Behind the drone a crossbar links the two rear legs and carries a radar. At each end, bar and leg must be joined without drilling the leg. Please design the half of that joint that takes the thread; an opposite half closes on it from the other side of the tubes.

Take the point where the two axes meet as datum. The leg is a 25 mm tube. The bar is an 18 mm tube, and its end stops 15 mm short of the datum. Going up, the leg leans 5.7° toward the bar. Both axes lie in one plane.

Bar and radar weigh about 0.6 kg. At 3 g each joint carries 9 N, and the radar, hanging 71 mm under the bar, tries to turn it with 0.5 N m. The joint gets rain, mud and fertiliser. 40,000 a year.

The bar must be held by friction: 0.5 N m at a radius of 9 mm is 56 N. A split clamp can give that and leaves the leg whole. The half is injection moulded in glass-filled nylon, which fertiliser doesn't corrode.

Its parting face stands 0.4 mm back from the plane of the axes. Two halves therefore keep a gap of 0.8 mm, and the screws squeeze the tubes before the faces meet. The seats have 3 mm walls. They hold the leg over 56 mm and the bar over 27 mm, from its end at 15 mm to the clamp's edge at 42.

Four 2.9 mm tapping screws come through the other half into bosses of 6.5 mm, two on each side of the leg and beside the bar. A 3 mm flange joins the bosses to both seats. All surfaces draft away from the parting face, so the mould needs no slides.

The two screws beside the bar stand 34 mm from the datum, because the clamp can rock on the leg, where the two screws beyond the leg pull at 18 mm from its axis against them. Close to the leg, at 21 mm, they would not hold the bar: with a lasting pull of about 300 N in each screw, the bar's seat, 28.5 mm out, would get only 2 × 300 × (21 − 18) / 28.5 = 63 N, and at a friction coefficient of 0.2 the two halves would give 25 N of the 56 N. At 34 mm the bar gets 2 × 300 × (34 − 18) / 28.5 = 337 N, which gives 135 N of friction. The flange stays 44 mm wide as far as 40 mm, to carry these bosses. The designer of the opposite half is asked to put its two holes beside the bar at 34 mm too, and to run its flange out to 40 mm at the same width.

The model, in CadQuery:

```python
"""Tee clamp. From the datum, x runs along the bar, y up and z away from the other half; the leg leans from y toward x."""

import math
import cadquery as cq


def tan(degrees):
    return math.tan(math.radians(degrees))


DRAFT = 1
PILOT = {2.9: 2.3, 4.2: 3.3}
BOSS_D = 6.5
LEG_D = 25
LEG_SPLAY = 6
FOOT_Y = 217
FOOT_Z = 20
LOOP_CORNERS = [(-232, 565), (-366, 165), (-320, FOOT_Z), (-203, FOOT_Z), (-130, 64), (65, 64), (138, FOOT_Z), (250, FOOT_Z), (277, 160), (218, 489)]  # x, z
BAR_D = 18
TEE_SCREWS = [(-18, -16), (-18, 16), (34, -16), (34, 16)]  # the pair beside the bar stands far out, or the clamp rocks on the leg and lets the bar turn

END = "YZ"  # sketches in y and z; heights run along x


def loop_point(x, z, side=-1):
    return cq.Vector(x, side * (FOOT_Y - (z - FOOT_Z) * tan(LEG_SPLAY)), z)


LEG_UP = (loop_point(*LOOP_CORNERS[0]) - loop_point(*LOOP_CORNERS[1])).normalized()
TEE_LEG = cq.Plane(origin=(0, 0, 0), xDir=(0, 0, -1), normal=(LEG_UP.y, math.sqrt(1 - LEG_UP.y ** 2), 0))

leg_post = cq.Workplane(TEE_LEG).circle(LEG_D / 2 + 3).extrude(35, both=True)
bar_post = cq.Workplane(END).circle(BAR_D / 2 + 3).extrude(45)
flange = (
    cq.Workplane("XY")
    .placeSketch(cq.Sketch().push([(8.5, 0)]).rect(63, 44).reset().vertices().fillet(4))
    .extrude(3.4, taper=DRAFT)
)
envelope = (
    cq.Workplane("XY", origin=(0, 0, 0.4))
    .center(6, 0)
    .rect(72, 56)
    .extrude(19.6, taper=DRAFT)
)

bosses = (
    cq.Workplane("XY", origin=(0, 0, 3))
    .pushPoints(TEE_SCREWS)
    .circle(BOSS_D / 2)
    .extrude(7, taper=DRAFT)
)
pilots = (
    cq.Workplane("XY")
    .pushPoints(TEE_SCREWS)
    .circle(PILOT[2.9] / 2)
    .extrude(20, taper=0.55)
)

leg_seat = cq.Workplane(TEE_LEG).circle(LEG_D / 2).extrude(40, both=True)
bar_seat = cq.Workplane(END).circle(BAR_D / 2).extrude(50)

result = (
    leg_post.union(bar_post)
    .union(flange)
    .intersect(envelope)
    .union(bosses)
    .cut(pilots)
    .cut(leg_seat)
    .cut(bar_seat)
)
```
